Two struts hold a diaphragm pump's mounting plate above a cross member of a sprayer's frame, one on each side of the middle.

Datum: the cross member's top, at mid-length.
- The member is 60 mm wide and spans 500 mm between two side rails.
- The plate's underside is level, 137 mm up; the pump's shaft lies 265 mm up, square to the member.
- The pump's M12 bolts pass the plate 95 mm to each side, and 75 mm fore and aft of the member's centre line. Spanners must reach their heads.
- Pump: 22 kg, 210 N m of reaction about its shaft, bumps of 3 g.
- Wet, outdoors.
- 300 a year.

Upright struts under the bolts would load the cross member 155 mm from its rails. I splay their feet outward by 38 degrees instead: the head stands at 93 mm, beside the bolts, and the foot at 200, only 50 mm from the rail.

The piece is 40 × 60 × 3 box in S355, 174 mm long on its axis, with both ends sawn parallel at 38 degrees so that they sit level. The 60 mm side matches the cross member, and still leaves about 35 mm to each bolt head.

The two axes cross close to the shaft, so they can't resist its torque by push and pull; the struts must bend. Even if one took all 210 N m, its modulus of 6,700 mm³ would keep the stress at 31 MPa.

The model, in FreeCAD:

```python
"""Pump strut, drawn upright: z runs up its axis from the middle of its foot, which stands 200 mm from the datum.

Fitted, it leans 38 degrees, and x, across its 40 mm side, points inward and down.
"""

import FreeCAD as App
import Part
from FreeCAD import Vector
from math import cos, radians, tan

BASE_Z = 75
RAIL = (80, 60, 3)
STRUT = (40, 60, 3)
BASE_TOP = BASE_Z + RAIL[1]
PLATE_T = 8
SHAFT_Z = 400
PUMP_H = 120
STRUT_LEAN = 38
STRUT_L = (SHAFT_Z - PUMP_H - PLATE_T - BASE_TOP) / cos(radians(STRUT_LEAN))


def rounded_bar(width, depth, radius, z, height):
    """An upright bar centred on the z axis, with its four long edges rounded."""
    bar = Part.makeBox(width, depth, height, Vector(-width / 2, -depth / 2, z))
    return bar.makeFillet(radius, [e for e in bar.Edges if e.BoundBox.ZLength > height / 2])


section = STRUT
length = STRUT_L
start = STRUT_LEAN
end = STRUT_LEAN

w, h, wall = section
a, b = w * tan(radians(start)), w * tan(radians(end))
corners = [(-w, -a), (w, a), (w, length + b), (-w, length - b)]
cuts = Part.Face(Part.makePolygon([Vector(x, -h, z) for x, z in corners + corners[:1]]))

tube = rounded_bar(w, h, 2 * wall, -2 * w, length + 4 * w)
tube = tube.cut(rounded_bar(w - 2 * wall, h - 2 * wall, wall, -2 * w, length + 4 * w))
tube = tube.common(cuts.extrude(Vector(0, 2 * h, 0)))

result = tube
Part.show(result)
```
